The operator steers a balanced arm by a frame in front of its vertical post. Please design the frame's right-hand tube, which must offer a grip for any height of hand. 60 a year.

Datum is the post's centre line at the upper fixing, with x forward and y to the left. The tube starts on a vertical plate, 48 mm wide and 90 mm high, whose outer face is at y = -41.3 mm. It ends on the flank of a control box at x = 380, y = -50.8 mm and 612 mm below the start. Between the two it must stay far enough out to leave room for a valve box, 120 mm wide, and for knuckles.

Allow for a 150 N pull forward at the lowest point. It is handled all day, often with gloves.

A single tube with three bends makes arm, grip and lower return, so none of the corners needs a weld.

It runs out to 200 mm from the middle, forward 380 mm, down 612 mm and back in to the control box. The upright grip stands about 125 mm clear of the valve box's side.

I choose S235 tube of 28.6 mm diameter, which a gloved hand can close round, with a 3 mm wall. The 150 N pull at the bottom bends the forward run with 150 × 0.612 = 92 N·m. Over 1.4 cm³ that is 66 MPa.

All three bends have the same 43 mm centre-line radius, one and a half diameters, so one former does them all. At least 100 mm of straight tube remains at each end for the bender's clamp. Both ends are square and meet flat faces for welding.

CAD program (OpenSCAD, mm):

```openscad
// Near loop.

$fn = 96;

T6 = 6.35;
T10 = 9.53;
THIN_WALL = 3;
POST = 50.8;
HANDLE_D = 28.575;
HANDLE_R = 43;
HANDLE_X = 380;
HANDLE_Y = 200;
HANDLE_DROP = 612;
BUTTON_BOX = [101.6, 76.2, 66];

eps = 0.01;

// Quarter bend about the origin, from +x to +y
module bend(d) {
    rotate_extrude(angle = 90)
        translate([HANDLE_R, 0])
            circle(d = d);
}

// Leg along y, from the open end at -start to the bend
module end_leg(d, start, over) {
    translate([0, -start + over, 0])
        rotate([90, 0, 0])
            cylinder(d = d, h = HANDLE_Y - HANDLE_R - start + over + eps);
}

// Solid rod along the loop; over lengthens both open ends
module loop_rod(d, over = 0) {
    end_leg(d, POST / 2 + T10 + T6, over);

    translate([HANDLE_R, -HANDLE_Y + HANDLE_R, 0])
        rotate([0, 0, 180])
            bend(d);

    translate([HANDLE_R - eps, -HANDLE_Y, 0])
        rotate([0, 90, 0])
            cylinder(d = d, h = HANDLE_X - 2 * HANDLE_R + 2 * eps);

    translate([HANDLE_X - HANDLE_R, -HANDLE_Y, -HANDLE_R])
        rotate([90, 0, 0])
            bend(d);

    translate([HANDLE_X, -HANDLE_Y, -HANDLE_DROP + HANDLE_R - eps])
        cylinder(d = d, h = HANDLE_DROP - 2 * HANDLE_R + 2 * eps);

    translate([HANDLE_X, -HANDLE_Y + HANDLE_R, -HANDLE_DROP + HANDLE_R])
        rotate([90, 0, 90])
            rotate([0, 0, 180])
                bend(d);

    translate([HANDLE_X, 0, -HANDLE_DROP])
        end_leg(d, BUTTON_BOX[0] / 2, over);
}

difference() {
    loop_rod(HANDLE_D);
    loop_rod(HANDLE_D - 2 * THIN_WALL, over = 1);
}
```
